A two-pole DC motor's rotor core is 13 mm long and built from 26 sheets of one outline, so the yearly need is 1.3 million. The core turns at up to 10,000 rpm and carries 0.135 mWb a pole. Taking the shaft's axis as datum, the field magnets' inner face is at 11.9 mm radius, and the shaft has a knurled seat with 3.16 mm crests. Five coils lie in equally spaced slots, each slot holding 200 wires of 0.18 mm outside diameter, laid in from the rim, plus insulation that takes 0.9 mm off every wall. The stack has to be handled as one piece before it meets the shaft, and it must pass 0.053 N m to it.

Reversing flux calls for thin electrical steel: M400-50A, 0.5 mm thick, stamped in a progressive die.

- The 23 mm outside leaves a 0.4 mm air gap. The 3.1 mm bore is gripped by the shaft's crests.
- Teeth are 3 mm wide. With 2.5 teeth under a pole, mean flux density is 0.135 mWb / (2.5 × 3 × 13 mm²) = 1.4 T.
- The ring inside the slots is 2.65 mm deep. Half the flux gives 0.0675 mWb / (2.65 × 13 mm²) = 2.0 T, the tightest place. A deeper ring would take winding room.
- Slot mouths are 2.2 mm wide, enough to lay the wire in. Inner corners have 0.3 mm radii.
- Each tooth has a half-sheared pip, 0.25 mm high and 1.02 mm across, that presses into the next sheet's 1 mm pit and locks the stack. It leaves 1 mm of tooth on either side. Pips on all 26 sheets would also lock each core to the next one in the die. Counted punches therefore pierce 1 mm holes right through, in place of the pips, in one sheet of every 26: the end sheet on the side to which the pips point. Its holes still grip the pips of the sheet before it. The model builds it as `end_sheet`, and the other 25 as `result`.

The model, in CadQuery:

```python
"""Lamination."""

from math import cos, radians, sin, tan
import cadquery as cq

WIRE_D = 3.1
POLES = 5
ROTOR_R = 11.5
LAMINATION_T = 0.5
POLE_PITCH = 360 / POLES
TOOTH_WIDTH, TOOTH_LENGTH, YOKE_R = 3, 9.7, 4.2
SLOT_OPENING, SLOT_LIP, SLOT_CORNER = 2.2, 10.7, 0.3
INTERLOCK_D, INTERLOCK_R, INTERLOCK_HEIGHT, INTERLOCK_GRIP = 1, 8.5, 0.25, 0.02


def slot_corners():
    """A winding slot about +x, from its floor round to its opening."""
    lean = radians(POLE_PITCH / 2)
    floor = (YOKE_R, YOKE_R * tan(lean) - TOOTH_WIDTH / 2 / cos(lean))
    shoe = (TOOTH_LENGTH * cos(lean) + TOOTH_WIDTH / 2 * sin(lean), TOOTH_LENGTH * sin(lean) - TOOTH_WIDTH / 2 * cos(lean))
    upper = [floor, shoe, (SLOT_LIP, SLOT_OPENING / 2), (ROTOR_R + 1, SLOT_OPENING / 2)]
    return [(x, -y) for x, y in upper] + upper[::-1]


def slot():
    return (
        cq.Workplane("XY")
        .polyline(slot_corners())
        .close()
        .extrude(LAMINATION_T)
        .edges("|Z")
        .edges(cq.selectors.BoxSelector((0, -ROTOR_R, -1), (TOOTH_LENGTH, ROTOR_R, LAMINATION_T + 1)))
        .fillet(SLOT_CORNER)
    )


def make_lamination():
    lamination = cq.Workplane("XY").circle(ROTOR_R).circle(WIRE_D / 2).extrude(LAMINATION_T)
    winding_slot = slot()
    for i in range(POLES):
        lamination = lamination.cut(winding_slot.rotate((0, 0, 0), (0, 0, 1), i * POLE_PITCH))

    # A half-shear on each tooth, tight in the next sheet's pit, locks the stack together in the die
    teeth = cq.Workplane("XY").polarArray(INTERLOCK_R, POLE_PITCH / 2, 360, POLES)
    pips = teeth.circle((INTERLOCK_D + INTERLOCK_GRIP) / 2).extrude(LAMINATION_T + INTERLOCK_HEIGHT)
    pits = (
        cq.Workplane("XY")
        .polarArray(INTERLOCK_R, POLE_PITCH / 2, 360, POLES)
        .circle(INTERLOCK_D / 2)
        .extrude(INTERLOCK_HEIGHT)
    )
    return lamination.union(pips).cut(pits)


result = make_lamination()
```
